Rotor vibration blurs a drone's picture. Four of these pieces carry the camera unit and keep the vibration out.

- The camera unit weighs 48 g and hangs from a fixed plate above it. That is in level flight: in hover and on the ground the drone stands on its tail, and the weight pulls across the pieces.
- The unit's centre of mass is about 29 mm below the datum. The pieces stand in two rows 37 mm apart, one above the other when the drone is on its tail.
- The unit goes into the drone's nose through an opening 70 mm long, measured in the direction from row to row.
- Datum: the upper face of the unit's own plate. That plate has a 6 mm hole and is 1 mm thick around it.
- The fixed plate's underside is 7.8 mm above the datum; it is 1.2 mm thick, with a 6 mm hole in line.
- Rotors turn at about 110 Hz in hover. About a tenth of that movement may reach the camera.
- The unit should sag less than 0.5 mm at rest.
- No more than 10 mm across between the plates.
- It has to go in by hand, without further parts.
- 20,000 a year; outdoor temperatures.

To pass a tenth at 110 Hz, the unit has to bounce at about a third of that. With 48 g on four pieces, 0.48 N/mm each gives 32 Hz, and 1 / ((110/32)² - 1) = 0.09. In level flight the sag at rest is 0.47 N / 1.92 N/mm = 0.245 mm, or about 0.25 mm.

With the drone on its tail, the 0.5 mm is missed by at least 0.3 mm. The weight then acts 29 + 3.9 = 33 mm from the pieces' middle and tips the unit by 0.47 N x 33 mm / (1.92 N/mm x (18.5 mm)²) = 0.024 rad, which lowers its centre of mass by 0.8 mm, before any sideways give of the pieces. Stiffer pieces would pass more than a tenth of the vibration. Wider rows don't fit: if the pieces give 0.25 mm sideways, as they do lengthwise, the rows would have to stand 65 mm apart, which with the pieces' own 9 mm makes 74 mm, and the opening has 70.

Hanging the unit nearer its centre of mass doesn't fit either. With 12 mm in place of the 33 mm, tipping would lower it by only 0.47 N x (12 mm)² / (1.92 N/mm x (18.5 mm)²) = 0.1 mm, which would leave 0.4 mm for the sideways give. But the pieces and both plates would then lie 21 mm lower, outside the nose, where the camera and its arms swing. Inside the nose only 2 mm are left under the unit's plate.

So with the drone on its tail, no shape of the piece meets both the sag and the vibration, and the lead engineer has to choose before the pieces are made. If they give 0.25 mm sideways, which is still to be measured, the choice is:

- Keep the pieces this soft, and allow a sag of 0.8 + 0.25 = 1.05 mm on the tail, about twice the 0.5 mm.
- Make them 2.2 times as stiff. The sag on the tail is then 1.05 / 2.2 = 0.48 mm, but the unit bounces at 47 Hz, and 1 / ((110/47)² - 1) = 0.22 of the vibration reaches the camera, about twice the tenth.

The model below is drawn for the first, since the pieces are there to keep the picture sharp.

A solid rubber post of this height would be far too stiff, so I make a hollow ball, 9 mm across, with a wall of 0.5 mm at its middle. It is silicone of 30 Shore A, which stays soft in the cold. The stiffness is an estimate, to be tested on first mouldings.

Each end has a 6 mm neck that fills its plate's hole, 1 mm long below and 1.2 above, between lips 7.6 mm across. A 4.4 mm bore runs right through. It lets a lip fold as it is pulled through the hole, and it is the way out for the moulding pin, which swells inside the ball; the soft piece is blown off it.

CAD program (CadQuery, mm):

```python
"""Damper. A hollow ball of 30 Shore A between two grommet ends; z = 0 is the upper face of the camera unit's own plate.
At 0.48 N/mm each, the unit bounces at 32 Hz, and a tenth of the rotors' 110 Hz reaches the camera."""

import cadquery as cq

TOP_PLATE_T = 2  # the unit's own plate, which is half as thick round the hole
DAMPER_R = 4.5
DAMPER_H = 7.8
DAMPER_NECK_R = 3
DAMPER_LIP = 1
DAMPER_WALL, DAMPER_BORE, DAMPER_WAIST_R = 0.5, 4.4, 2.9
CARRIER_T = 1.2


def damper_core():
    """The hollow of a damper: a bore that swells inside the ball."""
    r, low, high = DAMPER_BORE / 2, -TOP_PLATE_T / 2 - DAMPER_LIP, DAMPER_H + CARRIER_T + DAMPER_LIP
    return (
        cq.Workplane("XZ")
        .polyline([(r, 0.9), (r, low), (0, low), (0, high), (r, high), (r, DAMPER_H - 0.9)])
        .threePointArc((DAMPER_R - DAMPER_WALL, DAMPER_H / 2), (r, 0.9))
        .close()
        .revolve(360, (0, 0, 0), (0, 1, 0))
    )


low, high, neck, lip, waist = -TOP_PLATE_T / 2, DAMPER_H + CARRIER_T, DAMPER_NECK_R, DAMPER_NECK_R + 0.8, DAMPER_WAIST_R
damper = (
    cq.Workplane("XZ")
    .polyline([
        (waist, 0.8), (lip, 0.8), (lip, 0), (neck, 0), (neck, low), (lip, low), (lip, low - DAMPER_LIP), (0, low - DAMPER_LIP), (0, high + DAMPER_LIP),
        (lip, high + DAMPER_LIP), (lip, high), (neck, high), (neck, DAMPER_H), (lip, DAMPER_H), (lip, DAMPER_H - 0.8), (waist, DAMPER_H - 0.8),
    ])
    .threePointArc((DAMPER_R, DAMPER_H / 2), (waist, 0.8))
    .close()
    .revolve(360, (0, 0, 0), (0, 1, 0))
    .cut(damper_core())
)

result = damper
```
